When a die casting machine's guard opens, a pawl drops to keep the die from closing. This part, on the moving platen, gives it hold. Distances run rearward from the platen's rear face, with the die shut; heights from the clamp's axis.

- Seat: 10 mm outside the platen's side; M12 threads at −22 and −64 mm, 40 mm high.
- Pawl: 8.5 to 20.5 mm outside that side; pivot at 345 mm, 78 mm high. Tip, lifted: 395 mm, 60 mm high; dropped: 390 mm, 50 mm high. From the tip its straight underside rises toward the platen, by 3° lifted and 15° dropped.
- A fixed Ø16 pin at 395 mm, 13.8 mm high, can back the part.
- A dropped pawl must let the die open, by 130 mm. It must also drop with the die fully open.
- Closing must be caught within about 25 mm. The last 20 mm may stay free.
- Load: 22 kN, the cylinder's 19 kN × 1.17 in the toggles.
- 100 a year.

One laser cut from 10 mm plate makes this bar with saw teeth.

Five upright faces stand 25 mm apart, from 375 to 275 mm behind the platen's face, which sets the longest creep before the pawl catches. From the foot of each face the edge leads up toward the platen, so an opening die lifts the pawl and passes. The teeth are 8 mm deep, down to the dropped tip, but only at the face nearest the platen can the pawl fall so far. At the other four its underside lands on the next tooth, and the tip stops about 24 × tan 10° = 4 mm deep. The load still presses it inward.

As the tip falls past the first tooth's top, 58 mm high, it stands at 394 mm. So the last 394 − 375 = 19 mm of closing stay free, within the 20 allowed. Set out from the dropped tip, at 390 mm, the first face would stand at 370 mm and leave 24 mm free, 4 mm too many. Caught this near to shut, the die pushes with 23 kN, 1 kN more than the brief's load.

With the die fully open the edge under the tip is flat, so the pawl can fall all the way.

The neck beside a tooth measures 28 × 10 mm. There 23 kN gives 82 MPa of pull and, up to 22 mm off its middle, 23,000 × 22 / 1,307 = 387 MPa of bending. Mild steel would yield, so the plate is quenched and tempered 42CrMo4, which bears both. The holding strength is still to be tested, at a tooth where the pawl sits only 4 mm deep.

The fixed pin, 0.2 mm below, stops the bar from being pressed away.

The part in FreeCAD (millimetres):

```python
"""Ratchet bar.

x runs forward, with the moving platen's rear face at -208, so the brief's distances are -208 - x.
y runs outward from the bar's inner face, and z up from the clamp's axis.
"""

import FreeCAD as App
import Part
from FreeCAD import Vector


def grid(first, second):
    return [(a, b) for a in first for b in second]


CLEAR = {4: 4.5, 5: 5.5, 6: 6.6, 8: 9, 10: 11, 12: 13.5, 16: 17.5}  # ISO 273
TAIL_U = -625
RATCHET_U, RATCHET_Z, RATCHET_T, RATCHET_BOLTS = (TAIL_U, -126), (22, 58), 10, grid((-186, -144), [40])
TOOTH_U, TOOTH_PITCH, TOOTH_H, TEETH = -583, 25, 8, 5  # the falling tip passes the first tooth's top at -602, so the last 19 of closing stay free

(back, front), (low, top), last = RATCHET_U, RATCHET_Z, TOOTH_U + (TEETH - 1) * TOOTH_PITCH
teeth = grid(range(TOOTH_U, last + 1, TOOTH_PITCH), (top, top - TOOTH_H))
corners = [(back, low), (back, top), *teeth, (last + TOOTH_PITCH, top - TOOTH_H), (last + 2 * TOOTH_PITCH, top), (front, top), (front, low)]
outline = Part.makePolygon([Vector(x, 0, z) for x, z in [*corners, corners[0]]])
part = Part.Face(outline).extrude(Vector(0, RATCHET_T, 0))

# Round the four outer corners, along the thickness
ends = [
    e for e in part.Edges
    if abs(e.CenterOfMass.y - RATCHET_T / 2) < 0.001
    and min(abs(e.CenterOfMass.x - x) for x in RATCHET_U) < 0.001
]
part = part.makeFillet(4, ends)

for x, z in RATCHET_BOLTS:
    part = part.cut(Part.makeCylinder(CLEAR[12] / 2, RATCHET_T, Vector(x, 0, z), Vector(0, 1, 0)))

result = part
Part.show(result)
```
